The barrel of a petrol fogger is a hot inner pipe inside an outer tube, with cooling air between them. This part is the outer tube. Distances run from its rear end.

- Inner pipe: 32 mm outside, ending at 700 mm. The tube must reach past it. Three legs on the pipe, 6 mm wide with square ends 30.6 mm from the axis, slide in the tube; none points down.
- Rear support: a welded disc with a 64.2 mm bore, 6 to 11 mm along.
- Two welded collars with 64.2 mm bores, starting at 65 and 557 mm, carry a guard.
- A 14 mm round fitting on the pipe passes out underneath, at 585 mm when cold. It moves forward 10 mm as the pipe heats.
- Someone may push the muzzle sideways with 50 N.
- Hot, wet gas and disinfectant. One per fogger, 100 a year.

The bores and legs call for a tube 64 mm outside and 62 mm inside, a 1 mm wall. The corners of the legs stand √(30.6² + 3²) = 30.75 mm from the axis, which leaves them 0.25 mm of play when cold. The ring of air round the pipe is π × (31² − 16²) = 2,200 mm².

It is 748 mm long, 48 mm past the pipe's end, so the gas leaves inside a sleeve of cooling air. A 50 N push bends it by 37 N m at the rear disc: 37,000 / 3,070 = 12 MPa. The thin wall is enough.

The one feature is a slot underneath, 34 × 15 mm, centred at 591 mm. The cold fitting sits 6 mm behind the slot's middle and can move 16 mm forward, against the 10 mm asked. It has 0.5 mm on each side.

Stainless 304 welds to the disc and collars and stands the heat and the wet. The tube is sawn from stock and the slot cut through one wall only.

CAD program (FreeCAD, mm):

```python
"""Muzzle tube. z = 0 is its rear end and +x points down; MUZZLE_X and NOZZLE_X count from a point 160 behind that end."""

import FreeCAD as App
import Part
from FreeCAD import Vector

TUBE_WALL = 1
MUZZLE_D = 64
MUZZLE_X = (160, 908)
NOZZLE_X = 745


def tube(d, wall, length):
    return Part.makeCylinder(d / 2, length).cut(Part.makeCylinder(d / 2 - wall, length))


GROWTH, NOZZLE_SLOT_W = 12, 15  # the hot inner pipe takes the fitting 10 forward, and 2 are to spare
NOZZLE_SLOT_L = GROWTH + 22  # the fitting stays clear of both ends
NOZZLE_SLOT_Z = NOZZLE_X - MUZZLE_X[0] + GROWTH / 2

piece = tube(MUZZLE_D, TUBE_WALL, MUZZLE_X[1] - MUZZLE_X[0])

r = NOZZLE_SLOT_W / 2
low = NOZZLE_SLOT_Z - NOZZLE_SLOT_L / 2
high = NOZZLE_SLOT_Z + NOZZLE_SLOT_L / 2
a = Vector(0, r, low + r)
b = Vector(0, r, high - r)
c = Vector(0, -r, high - r)
d = Vector(0, -r, low + r)
outline = Part.Wire([
    Part.LineSegment(a, b).toShape(),
    Part.Arc(b, Vector(0, 0, high), c).toShape(),
    Part.LineSegment(c, d).toShape(),
    Part.Arc(d, Vector(0, 0, low), a).toShape(),
])
slot = Part.Face(outline).extrude(Vector(MUZZLE_D, 0, 0))

result = piece.cut(slot)
Part.show(result)
```
